- Mount for a belt drive in a robot arm. Three places use the same plate: two for motors, one for a bearing housing with a motor's flange.
- Datum: the drive's axis at its working position; the belt's other pulley lies toward −x.
- Drive: 50 mm pilot, 3 to 4 high; four M4 screws on a 70 circle at 45°, engaging from above.
- Supports beneath: 14 mm pads or 8 mm hexagon posts with M5 threads at x = −36 and 28, y = ±46.
- The drive must move 10 mm toward −x to hook into its belt, and 2 mm the other way. A force gauge pulls it tight.
- Worst belt pull, at the bearing housing: 400 N toward −x, 44 below the plate's top, and 130 N toward +x, 15 above it.
- The cover leaves 53 either side of the centre line.
- 900 a year.

With 900 a year of one shape, a flat laser-cut blank is the obvious start: S235, 88 × 104 × 4, zinc plated. Only the 50 mm pilot is bored and the M4 holes tapped afterwards, in one set-up, because the pilot centres the drive. Steel lets the M4 threads hold in 4 mm.

Four slots of 12 mm travel give the 10 inward and 2 outward. Two 5 mm holes near the outer edge take the gauge's hooks, one each side of the axis, so the plate is drawn straight.

The two belts bend the plate with 400 × 44 + 130 × 15 = 19,550 N mm. Across the pilot 54 mm of width is left: at most 19,550/(54 × 4²/6) = 136 MPa, about three fifths of the yield.

Nothing guides the plate squarely as it slides. The fitter has to watch that before tightening.

CAD program (OpenSCAD, mm):

```openscad
// Motor plate.

$fn = 96;

eps = 0.01;

lead_in_size = 0.5;
clear_5 = 5.5;

// 200 W motor
motor_pcd = 70;
motor_screw = 4;
motor_pilot = 50;

// Plate
length = 88;
width = 104;
t = 4;
corner_r = 4;
slots = [for (x = [-32, 32], y = [-46, 46]) [x, y]];
travel = 12;
pull_holes = [for (y = [-33, 33]) [37, y]];
pull_d = 5;

function polar(radius, angle) = radius * [cos(angle), sin(angle)];

function bolt_circle(pcd, count, start = 0) =
    [for (k = [0 : count - 1]) polar(pcd / 2, start + 360 * k / count)];

module at(points) {
    for (p = points)
        translate(p) children();
}

module rounded_rectangle(size, r) {
    offset(r = r)
        square([size.x - 2 * r, size.y - 2 * r], center = true);
}

module slot(travel, d) {
    hull()
        for (x = [-travel / 2, travel / 2])
            translate([x, 0]) circle(d = d);
}

// Widens the mouth of a hole in a face that looks up, at z = 0.
module lead_in(d, size = lead_in_size) {
    translate([0, 0, -size])
        cylinder(h = size + eps, r1 = d / 2, r2 = d / 2 + size + eps);
}

// Its slots let it slide, to fit and tension the belt.
module motor_plate_outline(pilot) {
    difference() {
        rounded_rectangle([length, width], corner_r);
        circle(d = pilot);
        at(slots) slot(travel, clear_5);
        at(pull_holes) circle(d = pull_d);
    }
}

module motor_plate() {
    difference() {
        linear_extrude(t) motor_plate_outline(motor_pilot);
        translate([0, 0, t]) lead_in(motor_pilot);
        at(bolt_circle(motor_pcd, 4, 45))
            translate([0, 0, -eps])
                cylinder(h = t + 2 * eps, d = motor_screw);
    }
}

motor_plate();
```
